- Job: a soft, removable floor for the round well of a tube mixer. It catches a dropped tube and comes out for cleaning.
- The well's floor is flat, with a radius of 108 about the well's axis. A collar of radius 58.8 stands at its centre.
- Two fixed keys stand on the floor at 0° and 180°. They reach inward from the wall to radius 104, and are 12 wide and 3 high. The mat must not turn.
- Above the collar, a hub of radius 67 stays on while the mat is taken out.
- A drain mouth 9 across lies at radius 56, at 90°, where a gap 12 wide in the collar lets spills through to it. The mouth must stay mostly open.
- Spilt samples, soap and 70% ethanol.
- 2,000 a year, laid in by hand.

A flat ring does all of this, so it is die cut from EPDM sheet, which stands water and ethanol. A moulded mat with a rim would need a tool and hold dirt in its corners.

The sheet is 1.5 mm thick. That leaves the 3 mm keys standing 1.5 mm proud, so the mat cannot ride over them easily, and it still bends enough to be lifted out. Its bore has to stretch by 13% to pass the hub, which thin rubber allows.

The outside radius is 107.7 and the bore's is 59.1, which leaves 0.3 mm at wall and collar. Two notches, 13 mm wide and reaching in to radius 103.5, clear the keys by 0.5 mm on each face. At the drain the mat covers only the outer 1.5 mm of the mouth.

The part in CadQuery (millimetres):

```python
"""Well mat."""

import cadquery as cq

CROWN_Z = 97
WELL = [(108, 45), (112.5, 70), (114.5, CROWN_Z)]  # radius and height, floor to rim
FLOOR_R = WELL[0][0]
COLLAR_R = 58.7
MAT_T, MAT_KEY = 1.5, (4, 12, 3)
MAT_R, MAT_BORE, MAT_NOTCH = FLOOR_R - 0.3, COLLAR_R + 0.4, (FLOOR_R - MAT_KEY[0] - 0.5, MAT_KEY[1] / 2 + 0.5)

mat = (
    cq.Workplane("XY")
    .circle(MAT_R)
    .circle(MAT_BORE)
    .extrude(MAT_T)
    .polarArray(MAT_NOTCH[0] + 10 / 2, 0, 360, 2)
    .rect(10, 2 * MAT_NOTCH[1])
    .cutThruAll()
)

result = mat
```
